Two lids close the openings of a round chocolate tank, one on each side of a fixed bridge.

Datum: tank axis, level with the top of the mouth's soft seal.

- Outside radius of the mouth seal 579 mm; a gutter follows, up to the tank's rim at 607 mm.
- The bridge ends in a kerb: outer face 267 mm from the axis, rising 13 mm above the datum, 1,080 mm long. The bridge's deck behind it lies 6 mm above the datum. Splashed water must not pass between kerb and lid.
- Three hinges at −250, 0 and 250 mm along the bridge. Pins are 228 mm from the axis. Their leaves rest on the lid 16 mm above the datum, with M6 screws at 246 mm from the axis, 36 mm apart.
- Two of the hinges hold 4 N m each. The lid must stay open at any angle with about 1 N m of handles and knobs on it.
- Food contact below.
- 240 a year.

Weight is the tight limit: the hinges hold 8 N m, and the fittings use 1. In 2 mm sheet of 304 stainless the lid weighs about 4.5 kg and adds some 6.3 N m. In 3 mm it would add 9.5 and fall shut.

The outer edge has a radius of 583 mm, so it overhangs the seal by 4 mm and drips into the gutter.

On the straight side the sheet rises beside the kerb, 3 mm away from it, and folds over it with 1 mm to spare. Water on the bridge would have to climb 7 mm of kerb to get in. The same shelf, 1,020 mm long, carries the hinges, and its six 6.6 mm screw holes lie over the bridge and not over the chocolate. The step also stiffens the long edge. The lid is laser cut and folded.

CAD program (CadQuery, mm):

```python
"""Lid."""

import math

import cadquery as cq

HINGE_PX = 36  # screw pitch across the pin
HINGE_PY = 36  # screw pitch along the pin
BRIDGE_T = 6
BRIDGE_W = 522
LID_T = 2
LID_R = 583
LID_GAP = 3
LID_STEP = 14
LAP_L = 1020
LID_Y = BRIDGE_W / 2 + BRIDGE_T + LID_GAP
HINGE_XS = (-250, 0, 250)
HINGE_Y = 228
HINGE_HOLES = [x + side * HINGE_PY / 2 for x in HINGE_XS for side in (-1, 1)]

y = -LID_Y - 2 * LID_T  # straight edge of the plate, where the bend begins
half = math.sqrt(LID_R**2 - y**2)
r_in, r_out = LID_T, 2 * LID_T  # bend radii

# stepped lap along the straight edge
lap = (
    cq.Workplane("YZ")
    .moveTo(y - LID_T, 0)
    .lineTo(y, 0)
    .tangentArcPoint((r_out, r_out))
    .lineTo(-LID_Y, LID_STEP - r_in)
    .tangentArcPoint((r_in, r_in))
    .lineTo(-HINGE_Y - LID_GAP, LID_STEP)
    .lineTo(-HINGE_Y - LID_GAP, LID_STEP + LID_T)
    .lineTo(-LID_Y + r_in, LID_STEP + LID_T)
    .tangentArcPoint((-r_out, -r_out))
    .lineTo(-LID_Y - LID_T, r_out)
    .tangentArcPoint((-r_in, -r_in))
    .lineTo(y - LID_T, LID_T)
    .close()
    .extrude(LAP_L / 2, both=True)
)

lid = (
    cq.Workplane("XY")
    .moveTo(-half, y)
    .threePointArc((0, -LID_R), (half, y))
    .close()
    .extrude(LID_T)
    .union(lap)
    .pushPoints([(x, -HINGE_Y - HINGE_PX / 2) for x in HINGE_HOLES])
    .circle(3.3)
    .cutThruAll()
)

result = lid
```
